A welded door frame is set plumb in an opening between two sheet-metal cabinets. The gap left on each side has to be filled before the frame is bolted up.

- Gap: 2 nominal, anywhere from 1 to 3 as built.
- The jamb is 70 deep and 1927 high. Three M5 bolts pull it toward the cabinet, one 1035 above its foot and the others 750 above and below that.
- The cabinet's bolt holes are 8, so that the frame can be shifted.
- Sealant is gunned into the gap from both faces of the frame; keep 10 free at each.
- The fitter has one side of the gap open to him, and loose bits must not drop into it.
- Damp from wiping may creep in.
- 400 a year of the nominal size.

Three loose washers a side would fill the gap at the bolts, but they are hard to hold in place and easy to drop. One strip past all three bolts slides in from the open face in one piece.

It is 1560 mm long, so it runs 30 mm beyond the outer bolts, and 32 wide. In the middle of a 70 mm jamb that leaves 19 mm at each face, well clear of the sealant.

The three holes are 8 mm, matching the cabinet's, so the strip doesn't take away the play that lets the frame be set plumb.

The nominal piece is 2 mm thick. The same outline is cut from 1 and 3 mm sheet too, and the fitter picks the one that fits. Stainless 304 won't rust behind the sealant, and a laser cuts it flat with nothing more to do.

CAD program (CadQuery, mm):

```python
"""Jamb shim. Between jamb and cabinet. It is cut in 1, 2 and 3 mm, and the fitter takes the one that fills the gap. y runs up the jamb from its middle bolt, 1035 above the foot."""

import cadquery as cq

JAMB_BOLTS, JAMB_HOLE = (-750, 0, 750), 8  # y from the middle; the coarse holes let the frame be set plumb
SHIM = (32, 1560, 2)


def plate(size, t, radius=2):
    return cq.Workplane("XY").rect(*size).extrude(t).edges("|Z").fillet(radius)


result = (
    plate(SHIM[:2], SHIM[2])
    .cut(
        cq.Workplane("XY")
        .pushPoints([(0, y) for y in JAMB_BOLTS])
        .circle(JAMB_HOLE / 2)
        .extrude(SHIM[2])
    )
)
```
